- Carries a robot's turning neck. Datum: the neck's axis, y to the rear.
- Posts below, M6: (±108, ±64).
- Bearing housing below: M4 at R32 on the diagonals, 4 mm dowels at (±32, 0). Its upper bearing, 42 mm outside, ends flush with the plate's underside and must be kept from rising.
- Servo below, output at (0, 54), which must clear a 26 mm pinion hub; M2.5 screws at (±10, 73/85). Its gears need that 54 mm held closely. Peak torque on the neck is 4 N m.
- On top, M4: stops at R58, ±108° from the front; collar posts at R97, 0/90/180/270°; shoulder tabs, screwed from above, at R113, ±47 and ±133°.
- A shove at the shoulders puts 120 N on it sideways.
- The body leaves R170. 60 a year.

The gears decide how this plate is made. Laser cutting is good enough for most of it, in 3 mm aluminium, 150 mm in radius. The holes that set the 54 mm centre distance are milled in one set-up: four close 2.7 mm servo holes and the two dowel seats.

One dowel has a 4.02 mm hole. The other has a slot 1 mm longer, in line with both, so the housing can't turn or shift, yet the dowels' distance may vary by 0.5 mm either way.

The centre hole is 39 mm, so the plate laps the bearing's outer ring by 1.5 mm and holds it down. The pinion hub gets a 28 mm hole. Shoulder screws come from above, with no access below, so their holes are 5.4 mm for clinch nuts. Ten 30 mm holes lie near the rim.

The model, in OpenSCAD:

```openscad
// Top plate.

$fn = 96;

CHEST_SEAM = 47;
SHOULDER_SCREW_R = 113;
SEAM_ANGLES = [CHEST_SEAM, 180 - CHEST_SEAM, 180 + CHEST_SEAM, -CHEST_SEAM];
COLLAR_POST_R = 97;
COLLAR_POST_ANGLES = [0, 90, 180, 270];
SHEET = 3;
TOP_R = 150;
UPPER_POSTS = [108, 64];
SPACER_D = 12;
PAN_RANGE = 90;
PAN_OVERRUN = 4;
SERVO_FACE_HOLES = [for (x = [-10, 10], y = [-19, -31]) [x, y]];
NECK_MODULE = 1;
PAN_TEETH = 70;
PAN_PINION_TEETH = 38;
FINGER_W = 16;
PAN_PINION_Y = NECK_MODULE * (PAN_TEETH + PAN_PINION_TEETH) / 2;
PAN_BEARING = [30, 42, 7];
DOWEL_D = 4;
// in the top plate one dowel has a hole, and the other a slot so much longer, in line with both
DOWEL_HOLE_D = DOWEL_D + 0.02;
DOWEL_SLOT = 1;
PAN_BOLT_R = 32;
PAN_STOP_R = 58;
CLEAR_M4 = 4.5;
CLEAR_M6 = 6.6;
CLOSE_M2_5 = 2.7;  // milled, where screws set a gear's mesh
CLINCH_HOLE_M4 = 5.4;

// Points on a circle, by their angle from the front (-Y).
function ring(r, angles) = [for (a = angles) [r * sin(a), -r * cos(a)]];

function four(x, y) = [for (j = [-1, 1], i = [-1, 1]) [x * i, y * j]];

SHOULDER_SCREWS = ring(SHOULDER_SCREW_R, SEAM_ANGLES);
PAN_BOLTS = ring(PAN_BOLT_R, [45, 135, 225, 315]);
PAN_DOWELS = ring(PAN_BOLT_R, [90, 270]);
PAN_SERVO_SCREWS = [for (p = SERVO_FACE_HOLES) [-p[0], PAN_PINION_Y - p[1]]];
PAN_STOP_ANGLE = PAN_RANGE + PAN_OVERRUN + asin((FINGER_W + SPACER_D) / 2 / PAN_STOP_R);
PAN_STOPS = ring(PAN_STOP_R, [PAN_STOP_ANGLE, -PAN_STOP_ANGLE]);

module circles(points, d) {
    for (p = points)
        translate(p) circle(d = d);
}

module slot(length, d) {
    hull()
        circles([[-length / 2, 0], [length / 2, 0]], d);
}

linear_extrude(SHEET)
    difference() {
        circle(TOP_R, $fn = 384);
        circles([[0, 0]], PAN_BEARING[1] - 3);  // laps the upper bearing's outer ring
        circles([[0, PAN_PINION_Y]], 28);
        circles(PAN_SERVO_SCREWS, CLOSE_M2_5);
        circles([PAN_DOWELS[0]], DOWEL_HOLE_D);
        translate(PAN_DOWELS[1]) slot(DOWEL_SLOT, DOWEL_HOLE_D);
        circles(ring(124, [0, 22, 80, 100, 158, 180, 202, 260, 280, 338]), 30);
        circles(four(UPPER_POSTS[0], UPPER_POSTS[1]), CLEAR_M6);
        circles(concat(PAN_BOLTS, PAN_STOPS, ring(COLLAR_POST_R, COLLAR_POST_ANGLES)), CLEAR_M4);
        circles(SHOULDER_SCREWS, CLINCH_HOLE_M4);
    }
```
